Job: hold a tie rod's ball joint off the lever that drives it, in a gripper's jaw linkage. Along the bolt, the ball's face is at 0 and the lever's face at 24 mm. The lever is aluminium, and its eye has a 16 mm outer radius there. The ball's flat face is only 15.4 mm across, and the joint's housing lies 2 mm behind it.

An M12 bolt runs through ball, spacer and lever and is tightened to 45 N m. The tie rod pulls and pushes across the bolt with up to 1.97 kN, 8 mm beyond the ball's face. The joint must never gape, or the bolt will work loose. There is fertiliser dust, and we use 24 a year.

At 45 N m the bolt's pull is about 45/(0.2 × 0.012) = 18.8 kN, and the small ball face puts all of it on a narrow ring. Between 15.4 mm and the chamfered bore there are 58 mm², so the pressure is about 325 MPa before any bending. Aluminium or soft stainless would sink in and the bolt would slacken. I turn the sleeve from tempered 42CrMo4 and zinc-plate it.

At the lever the rod's force has a 32 mm arm and bends the joint with 1.97 × 32 = 63 N m. An outside diameter of 22 mm spreads that. At 45 N m the clamp presses on the chamfered end with 81 MPa and bending relieves 75, so the faces stay shut only while the bolt has its full pull. A torque wrench can leave the pull a quarter short, and at 61 MPa the joint gapes. So 45 N m is too little, and I ask the linkage's designer for 65 N m on this bolt, on top of what its lock nut takes to turn. The joint must not be used before it has that. That gives 27.1 kN and 117 MPa, or 88 with a quarter lost, and the joint stays shut. The pull is little over half the proof load of a class 8.8 bolt, and the ball's face then presses with about 470 MPa, which the tempered steel bears.

The 22 mm also sits wholly on the lever's eye. The bore is 12.2 mm, an easy fit on the bolt, and 0.3 mm chamfers keep burrs off the faces.

The part in CadQuery (millimetres):

```python
"""Lever spacer."""

import cadquery as cq

LEVER_Y = 402
TIE_Y = 370
TIE_END = dict(bore=12, eye=30, wide=12, sphere=22.2, ball=16, long=50, shank=17.5, collar=22, flats=19, deep=24, nipple=6)  # PHS12
SPACER_D = 22  # keeps the joint shut with the M12 bolt at 65 N m
TIE_SPACER_BORE = 12.2
SLEEVE_EDGE = 0.3
LEVER_SPACER_L = LEVER_Y - TIE_Y - TIE_END["ball"] / 2

d = SPACER_D
bore = TIE_SPACER_BORE
length = LEVER_SPACER_L

result = (
    cq.Workplane("XY")
    .circle(d / 2)
    .circle(bore / 2)
    .extrude(length)
    .edges("%CIRCLE")
    .chamfer(SLEEVE_EDGE)
)
```
